The rotor shaft of a lead screw actuator carries the magnetic rotor, holds a removable screw in front and turns an encoder hub at the rear. Stations run rearward from the motor's mounting face.
- Bearings 15 x 28 x 7 at 4 to 11 and 34 to 41, pressed on, each against an abutment of at least 17 diameter.
- Two iron cups with 18.04 bores and one flat, at 12.5 to 21 and 23 to 31.5, are bonded on from the rear. An axially magnetised ring lies between them, and its flux must not be shorted.
- The lead screw ends in a 10° cone (included), 9.525 across at 2.5 and 19 long. An M4 x 40 cap screw with a 0.5 washer draws it in from the rear and needs 8 of thread.
- Encoder hub: 12.7 bore, 51.3 to 58.5, with an M3 set screw at 55.7.
- A fixed lip ends at 1.5.
- Loads: 1.1 N m, and 158 N both ways.

Flux decides the material: stainless 303 is practically non-magnetic, where carbon steel would bridge the ring magnet. The shaft is turned from both ends, its flats are milled, and its journals are ground true to the cone.

It runs from 2.5 to 58.5, which keeps 1 behind the fixed lip. A 19 collar separates front bearing and cup. The cups sit on an 18 diameter with a flat 8.5 from the axis, so the rear bearing still meets 17 all round.

The conical bore runs 1.1 past the end of the screw, so the screw seats on its taper and never bottoms. The cap screw's seat lies at 53. With its washer the tip reaches 13.5, which is 8 into the lead screw, and the head stays 1 inside the shaft's end.

The rear stub is 12.68 for the hub. Its flat lies 6 from the axis and leaves 1.75 of wall under the set screw.

The part in build123d (millimetres):

```python
"""Shaft."""

import math
from build123d import *

FRONT_BELL_L, STACK_L, REAR_BELL_L = 10, 24, 11
STACK_END = FRONT_BELL_L + STACK_L
MOTOR_L = STACK_END + REAR_BELL_L
LEAD_IN, DRILL_POINT = 0.3, 140
SHEET_T = 0.5
CUP_SHEETS = 17
MAGNET_T = 2
CUP_L = CUP_SHEETS * SHEET_T
STACK_MID = FRONT_BELL_L + STACK_L / 2
ROTOR_Y = STACK_MID - MAGNET_T / 2 - CUP_L  # where the front cup begins
BEARING_BORE = 15
BEARING_W = 7
FRONT_BEARING_Y = 4
RING_L = 5.5
RING_Y = FRONT_BEARING_Y - RING_L
LIP_START = 0.5
LIP_T = 2.5
SHAFT_FRONT, SHAFT_END = RING_Y + LIP_START + LIP_T + 1, 58.5
JOURNAL_D = BEARING_BORE + 0.003  # within k4
COLLAR_D = 19
CORE_SEAT_D = 18
CORE_FLAT = 8.5
NECK_D, NECK_Y = 14, STACK_END + BEARING_W + 0.5
STUB_D, STUB_FLAT, STUB_PLAY = 12.7, 6, 0.02
DRAW_HOLE = 4.5
DRAW_SEAT_D = 8.5
DRAW_SEAT_Y = 53
CONE_ANGLE = 10
CONE_RELIEF_D = 6
SCREW_D = 9.525
CONE_SLOPE = math.tan(math.radians(CONE_ANGLE / 2))
DISC_H = 7.8
HUB_FLANGE_T = 1.5
HUB_Y = MOTOR_L + DISC_H - HUB_FLANGE_T


def slope(angle):
    return math.tan(math.radians(angle))


def drill_tip(d):
    return d / 2 / slope(DRILL_POINT / 2)


def revolved(profile):
    """A solid of revolution about Z from (diameter, z) corners."""
    with BuildPart() as solid:
        with BuildSketch(Plane.XZ):
            Polygon(*[(d / 2, z) for d, z in profile], align=None)
        revolve(axis=Axis.Z)
    return solid.part


def shaft_outside():
    """(diameter, z) from the front to the rear."""
    c, shoulder = LEAD_IN, FRONT_BEARING_Y + BEARING_W
    return [(JOURNAL_D - 2 * c, SHAFT_FRONT), (JOURNAL_D, SHAFT_FRONT + c), (JOURNAL_D, shoulder), (COLLAR_D, shoulder), (COLLAR_D, ROTOR_Y),
            (CORE_SEAT_D, ROTOR_Y), (CORE_SEAT_D, STACK_END - c), (CORE_SEAT_D - 2 * c, STACK_END), (JOURNAL_D, STACK_END), (JOURNAL_D, NECK_Y),
            (NECK_D, NECK_Y + 1), (NECK_D, HUB_Y), (STUB_D - STUB_PLAY, HUB_Y), (STUB_D - STUB_PLAY, SHAFT_END - c), (STUB_D - STUB_PLAY - 2 * c, SHAFT_END)]


CONE_BORE_Y = SHAFT_FRONT + (SCREW_D - CONE_RELIEF_D) / 2 / CONE_SLOPE
RELIEF_Y = CONE_BORE_Y + 2

point = drill_tip(CONE_RELIEF_D - DRAW_HOLE)
with BuildPart() as shaft:
    add(revolved([*shaft_outside(), (DRAW_SEAT_D, SHAFT_END), (DRAW_SEAT_D, DRAW_SEAT_Y), (DRAW_HOLE, DRAW_SEAT_Y), (DRAW_HOLE, RELIEF_Y + point),
                  (CONE_RELIEF_D, RELIEF_Y), (CONE_RELIEF_D, CONE_BORE_Y), (SCREW_D, SHAFT_FRONT)]))
    # One flat keys the rotor cups, the other takes the hub's set screw
    for flat, start, end in [(CORE_FLAT, ROTOR_Y, STACK_END), (STUB_FLAT, HUB_Y, SHAFT_END)]:
        with Locations((0, flat, start)):
            Box(COLLAR_D, COLLAR_D, end - start, align=(Align.CENTER, Align.MIN, Align.MIN), mode=Mode.SUBTRACT)

result = shaft.part
```
